This part turns the corner between a robot arm's elbow joint and its forearm. Take the crossing of the joint's axis (z) and the forearm's axis (x), at 90°, as datum.

- The joint's flange enters from +z with a spigot 102 mm across and 12 long. The mouth is at z = 51.
- The forearm tube enters from +x with a spigot 68 across and 10 long. The mouth is at x = 82. Retaining compound bonds this spigot in, besides its screws.
- Each spigot has eight radial threads at half its length, M4 on the flange and M3 on the tube, the first 22.5° from a 5 mm dowel hole. The flange's dowel points to +x, the tube's to +z.
- Elastic bands with free bores of 112.2 and 73.2 cover the screws.

A 3 mm cable passes from one mouth to the other. The joint can peak at 204 N m. Keep it light, since the shoulder lifts it. Indoors; 100 a year.

Two round mouths at right angles with a cable between them call for a hollow bend. At 100 a year I sand cast it in A356 on one core, which is supported through both mouths, then turn the sockets.

The outside is lofted through seven ellipses that fan round the inner corner, from 117 mm wide at the joint to 77 at the forearm, so there is no sharp step in the load path. The wall is 5 to 6 mm round most of the middle of the bend, but just under 4 at the inner corner, where both skins run aslant to the sections; over so short a stretch that still casts. It grows to 9.5 under the large socket and 7.5 under the small one, which leaves a ledge for each spigot's end.

The collars are 113 and 74 mm outside, so the bands stretch by 0.8 on the diameter. Countersunk holes keep the screw heads beneath them. The small collar is only 3 mm thick and is the casting's weakest place: 204 N m gives roughly 25 MPa through its line of holes, low for this alloy. The tube's M3 screws alone would slip at that peak, which puts 2 × 204 / (8 × 0.034) = 1500 N on the worst of them. The bond carries it: at 10 MPa over 9 mm of length it bears π × 34² × 9 × 10 = 327 N m, or some 310 less the holes.

The part in build123d (millimetres):

```python
"""Elbow."""

from math import cos, radians, sin, tan
from types import SimpleNamespace as Sizes
from build123d import *

CLEAR = {2.5: 2.9, 3: 3.4, 4: 4.5, 5: 5.5, 6: 6.6, 8: 9}
SUNK_HEAD = 2.24
LEAD_IN = 0.5
RING_COUNT = 8
FOREARM_Y = 22
JOINT_GAP = 1
BRAKE_LENGTH = 15
STANDOFF = Sizes(length=45, across=5.5, thread=5, room=8)
BOARD_POST = Sizes(angles=(80, 160, 280), d=7.938, height=30, spigot=6, pilot=4.2, pilot_height=1.4, play=0.3, undercut=(0.5, 0.15))
WINDING_GAP = 1
PIN_D = 5
SEAL_WIDTH = 4
TUBE_WALL_THIN = 1.65
ENCODER = Sizes(output_r=14.6, motor_r=22.4, motor_bore=15.2, thick=2, output_pole=1.28, motor_pole=2, read_output=11.24, read_motor=18.4, gap=1.4)
LARGE = Sizes(
    name="Large", r=59, front=-68, neck=73, neck_r=58, rim=49, top=80, crown=10, blend=26,
    collar=12, collar_r=56.5, band_r=58.5, socket_r=51, screw=4, ring_length=12,
    gear_r=55, gear_front=-64, gear_back=-44, gear_circle=51, gear_count=12, gear_length=35,
    out_r=42.5, out_circle=38.5, out_count=16, out_length=12, pilot=2, wave_r=30.5,
    shoulder=-38, stator_r=42.5, stator_back=-8, rear_turns=6, rotor_r=25.5, rotor_seat=15,
    journal=12.5, bearing_r=18.5, bearing_w=7, race_r=14.4, rear_bearing=0, wall=10,
    land_r=14, nose_r=11, nose_seal=(14, 4), shaft_groove=(11.45, 1.3), clip_lug=4.4, bore_groove=(19.5, 1.6), ring_wall=3.25, cord_rs=(33.5, 45.5),
    shaft_bore=9.5, tube_d=15.875, tube_journal=7.5, tube_race=8.7, tube_bearing_r=10.5,
    brake_r=33, brake_circle=28, lead_r=37, lead_d=8, post_circle=44, board=2.4, board_r=49, board_hole=7.5, notch=(9, 42),
    cavity_r=47, cavity_x=28, cavity_z=-21, sleeve_r=47, cap_screw=25,
    bus_d=5, core_d=2.2, loop_z=69, riser=46, board_flat=40,
    neck_plug=(35, 258), tube_plug=(35, 212), motor_plug_r=32, sense_plug=(40, 142), brake_plug=(36, 30))
SMALL = Sizes(
    name="Small", r=39, front=-45, neck=54, neck_r=38, rim=38, top=69, crown=4, blend=18,
    collar=10, collar_r=37, band_r=38.5, socket_r=34, screw=3, ring_length=8,
    gear_r=35, gear_front=-42, gear_back=-27, gear_circle=32, gear_count=8, gear_length=25,
    out_r=25, out_circle=22, out_count=8, out_length=10, pilot=1.5, wave_r=17.5,
    shoulder=-23, stator_r=25, stator_back=1, rear_turns=4, rotor_r=14.6, rotor_seat=10,
    journal=8.5, bearing_r=13, bearing_w=5, race_r=9.95, rear_bearing=6, wall=13,
    land_r=10, nose_r=7, nose_seal=(10, 3), shaft_groove=(7.6, 1.1), clip_lug=3.7, bore_groove=(13.6, 1.3), ring_wall=2.4, cord_rs=(19.5, 27.5),
    shaft_bore=6.1, tube_d=11.112, tube_journal=5, tube_race=5.9, tube_bearing_r=7.5,
    brake_r=20, brake_circle=17, lead_r=21, lead_d=4.5, post_circle=28, board=2, board_r=33.5, board_hole=4.8, notch=(5.5, 30.5),
    cavity_r=30, cavity_x=20, cavity_z=-10, sleeve_r=29, cap_screw=12,
    bus_d=3, core_d=1.3, loop_z=64.5, riser=31.5, board_flat=29,
    neck_plug=(26.5, 250), tube_plug=(26.5, 212), motor_plug_r=25.2, sense_plug=(26.5, 332), brake_plug=(26.5, 33))
for size in (LARGE, SMALL):
    size.mouth = size.front - JOINT_GAP  # where the driven link's socket opens
    size.out_z = size.mouth - size.pilot
    size.lip_r = size.bearing_r - 1.5
    size.end_r = size.journal - 0.5
    size.flat = size.end_r - 0.9
    size.stator_front = size.shoulder + WINDING_GAP
    size.front_bearing = size.shoulder - SEAL_WIDTH - 2 - size.bearing_w
    size.cam_z, size.pocket = size.out_z + 3, size.nose_seal[1] + 0.5
    size.shaft_front, size.shaft_back = size.out_z - size.nose_seal[1], size.wall + BRAKE_LENGTH + 5.5
    size.tube_bore, size.tube_front = size.tube_d / 2 - TUBE_WALL_THIN, size.mouth - size.collar + 1
    size.board_z = size.wall + BOARD_POST.height
    size.track_z = size.board_z - ENCODER.gap
    size.ring_z = size.track_z - ENCODER.thick
    size.post_top = size.wall + STANDOFF.length
    size.cap_seat = size.post_top + size.cap_screw - STANDOFF.thread
    size.out_seat = size.mouth - size.collar + size.screw + 0.3
UPPER_Y = LARGE.neck - LARGE.mouth
ELBOW_NECK, ELBOW_WALL = 82, 5
ELBOW_MOUTH = UPPER_Y + LARGE.mouth - FOREARM_Y
ELBOW_ROWS = [(0, 130.5, 58.5), (15, 128, 57.5), (30, 116, 54), (45, 99, 49), (60, 86, 44), (75, 79.5, 40), (90, 77.5, 38.5)]
X, Y, Z = Vector(1, 0, 0), Vector(0, 1, 0), Vector(0, 0, 1)
CUT = Mode.SUBTRACT


def outline(points, plane=Plane.XY):
    """A face inside the corners (u, v); a third number rounds that corner."""
    corners, edges, ends = [Vector(p[0], p[1]) for p in points], [], []
    for k, (corner, point) in enumerate(zip(corners, points)):
        radius = point[2] if len(point) > 2 else 0
        back, on = ((corners[n % len(corners)] - corner).normalized() for n in (k - 1, k + 1))
        half = radians(back.get_angle(on)) / 2
        start, stop = (corner + way * (radius / tan(half)) for way in (back, on))
        ends.append((start, stop))
        if radius:
            edges.append(Edge.make_three_point_arc(start, corner + (back + on).normalized() * (radius / sin(half) - radius), stop))
    edges += [Edge.make_line(a[1], b[0]) for a, b in zip(ends, ends[1:] + ends[:1]) if (a[1] - b[0]).length > 1e-6]
    face = Face(Wire.combine(edges)[0])
    return plane * (face if face.normal_at().Z > 0 else -face)


def section(points):
    """Half the section of a round piece, as (radius, z)."""
    return outline(points, Plane.XZ)


def spot(point, out, x=None):
    """A place whose z points along out."""
    return Location(Plane(Vector(point), x_dir=x, z_dir=out))


def radial(angle):
    return Vector(cos(radians(angle)), sin(radians(angle)))


def spaced(count, first=0):
    return [first + 360 * k / count for k in range(count)]


def cutter(places, points, mode=CUT):
    """A round feature of that half section at each place."""
    shape = Solid.revolve(section(points), 360, Axis.Z)
    add([shape.moved(place) for place in places], mode=mode)


def rods(places, d, low, high, mode=Mode.ADD):
    cutter(places, [(0, low), (d / 2, low), (d / 2, high), (0, high)], mode)


def holes(places, d, depth):
    rods(places, d, -depth, 1, CUT)


def countersunk(places, d, depth):
    """Clearance holes for heads that lie flush with the places."""
    head = SUNK_HEAD * d / 2
    cutter(places, [(0, 1), (head + 1, 1), (CLEAR[d] / 2, CLEAR[d] / 2 - head), (CLEAR[d] / 2, -depth), (0, -depth)])


def ring_screws(j, radius=None):
    """The countersunk screws round a socket whose mouth is at z = 0."""
    radius = radius or j.collar_r - 0.3
    return [spot(radial(a) * radius - Z * (j.collar / 2), radial(a), Z) for a in spaced(RING_COUNT, 180 / RING_COUNT)]


def ring_pin(j, radius=None, angle=0):
    """The dowel between two of those screws: a link fits one way only, and always finds its zero again."""
    return spot(radial(angle) * (radius or j.collar_r - 0.1) - Z * (j.collar / 2), radial(angle), Z)


def socket_section(j, floor_r):
    return [(0, 1), (j.socket_r + LEAD_IN + 1, 1), (j.socket_r, -LEAD_IN), (j.socket_r, -j.collar), (floor_r, -j.collar)] + [(0, -j.collar)] * (floor_r > 0)


def socket(j, mouth):
    """A collar with the seat for a flange or tube, its ring of screw holes and its dowel's hole."""
    rods([mouth], 2 * j.collar_r, -j.collar, 0)
    cutter([mouth], socket_section(j, 0))
    countersunk([mouth * p for p in ring_screws(j)], j.screw, j.collar_r - j.socket_r + 1)
    holes([mouth * ring_pin(j)], PIN_D, j.collar_r - j.socket_r + 1)


ELBOW_MOUTHS = (Pos(0, 0, ELBOW_MOUTH), spot((ELBOW_NECK, 0, 0), X, Z))


def elbow_body(wall=0):
    """A bend from the elbow's barrel to the forearm, lofted through sections that fan round the inner corner."""
    corner = Vector(ELBOW_NECK - SMALL.collar, 0, ELBOW_MOUTH - LARGE.collar)
    inner_first, inner_last = corner.X - LARGE.band_r, corner.Z - SMALL.band_r
    wires = []
    for angle, outer, half in ELBOW_ROWS:
        way = Vector(-cos(radians(angle)), 0, -sin(radians(angle)))
        inner = inner_last + (inner_first - inner_last) * (1 - angle / 90) ** 2
        thick = wall * (1 + 0.9 * (1 - angle / 90) ** 3 + 0.5 * (angle / 90) ** 3)  # heavier under the sockets
        plane = Plane(corner + way * ((outer + inner) / 2), x_dir=way, z_dir=Y.cross(way))
        wires.append(Wire([Edge.make_ellipse((outer - inner) / 2 - thick, half - thick, plane)]))
    return Solid.make_loft(wires)


with BuildPart() as elbow:
    add(elbow_body())
    add(elbow_body(ELBOW_WALL), mode=CUT)
    for j, mouth in zip((LARGE, SMALL), ELBOW_MOUTHS):
        socket(j, mouth)

result = elbow.part
```
